Three crimped joints, each 3.7 × 2.4 × 4.5 mm, need insulating from each other and from a metal motor base, and 3,000 sets are built a year. Radii are from the motor's axis and heights from its mounting face. The room starts at radius 20.9 and lies between a floor at 2.5 and coils at 7.8. At radius 28 a notch 15 mm wide opens outward, and the 3 mm silicone leads leave through it in a shrunk sleeve. Two rim posts at radius 30.4, between 8.3 and 10.5 mm either side of centre, can take a 50 N pull on a lead. Spray reaches the outside, and the coils nearby run at 110 °C.

Each joint gets its own pocket, 6.5 mm deep, to be filled with resin. At a pitch of 4.8 mm the walls between pockets are 0.8 to 0.9 mm, and the body is 15.4 × 4.8 mm. Each lead leaves through a 2.7 mm hole that squeezes its jacket by a tenth and so seals it. The joint is wider than the hole and stops on the pocket's floor. Two lugs, 4 mm thick, carry the pull to the posts, at 50 / 17.6 mm² = 2.8 MPa if it is on the middle lead. An outer lead pulls 4.8 mm off centre, and puts 50 × 14.2 / 18.8 = 38 N on the nearer lug. That is 38 / 8.8 mm² = 4.3 MPa on the post. The lug's root, 1.8 mm deep, bends at 38 × 1.7 / 2.16 mm³ = 30 MPa, and the plastic keeps about 50 MPa at 110 °C.

Pockets and holes all run along the leads, so a simple two-plate mould makes them without slides. The pockets, and the body from the lugs to the mouth, have 0.5° of draft. PBT with 30% glass stands the heat and insulates, and in a V-0 grade it resists flame. An oval nose, 13.9 mm wide, takes the sleeve and clears the notch. The hood is alike above and below, so it can't be fitted upside down.

The part in build123d (millimetres):

```python
"""Splice hood. It runs along +x from its mouth, and fits either way up.

The origin is in the middle of the mouth, 21 from the motor's axis and 4.9 above its mounting face.
"""

from build123d import *

LEAD_IN = 0.3  # chamfer where pieces go together
TROUGH_R = 30.4
NOTCH_X = 28
LEAD_GRIP_D = 2.7
SPLICE_PITCH = 4.8
HOOD_X, HOOD_W, HOOD_T, HOOD_WALL, HOOD_NOSE_L, HOOD_DRAFT = 21, 15.4, 4.8, 0.8, 2.5, 0.5
POCKET_W = 3.9
POCKET_T = 3
POCKET_L = 6.5
LUG_FROM, LUG_T, LUG_GAP, LUG_SPAN = 5.2, 4, 16.6, 21
HOOD_L, HOOD_NOSE_T = NOTCH_X - HOOD_X, LEAD_GRIP_D + 2 * HOOD_WALL
SPLICE_YS = [SPLICE_PITCH, 0, -SPLICE_PITCH]


def oval(x, width, thickness, y=0):
    """A round-ended section across the leads."""
    with BuildSketch(Plane.YZ.offset(x), mode=Mode.PRIVATE) as across:
        with Locations((y, 0)):
            SlotOverall(width, thickness)
    return across.sketch


def pocket_form(depth):
    """One pocket of the hood, from its floor toward the mouth, which is at the origin."""
    with BuildPart(mode=Mode.PRIVATE) as pocket:
        extrude(oval(POCKET_L, POCKET_W, POCKET_T), amount=depth, dir=(-1, 0, 0), taper=-HOOD_DRAFT)
    return pocket.part


with BuildPart() as hood:
    # body, drafted toward the mouth, and the nose for the exit sleeve
    extrude(oval(LUG_FROM, HOOD_W, HOOD_T), amount=LUG_FROM, dir=(-1, 0, 0), taper=HOOD_DRAFT)
    extrude(oval(LUG_FROM, HOOD_W, HOOD_T), amount=HOOD_L - LUG_FROM)
    extrude(oval(HOOD_L, 2 * SPLICE_PITCH + HOOD_NOSE_T, HOOD_NOSE_T), amount=HOOD_NOSE_L)
    # lugs that bear on the rim on both sides of the notch
    with BuildSketch():
        with Locations((-HOOD_X, 0)):
            Circle(TROUGH_R)
        with Locations((LUG_FROM, 0)):
            Rectangle(TROUGH_R, LUG_SPAN, align=(Align.MIN, Align.CENTER), mode=Mode.INTERSECT)
        with Locations((HOOD_L, 0)):
            Rectangle(TROUGH_R, LUG_GAP, align=(Align.MIN, Align.CENTER), mode=Mode.SUBTRACT)
    extrude(amount=LUG_T / 2, both=True)
    # a pocket and a hole for each lead
    with Locations(*[(0, y) for y in SPLICE_YS]):
        add(pocket_form(POCKET_L), mode=Mode.SUBTRACT)
    with Locations(Plane.YZ.offset(HOOD_L + HOOD_NOSE_L)):
        with Locations(*[(y, 0) for y in SPLICE_YS]):
            CounterSinkHole(LEAD_GRIP_D / 2, LEAD_GRIP_D / 2 + LEAD_IN, HOOD_L, 90)

result = hood.part
```
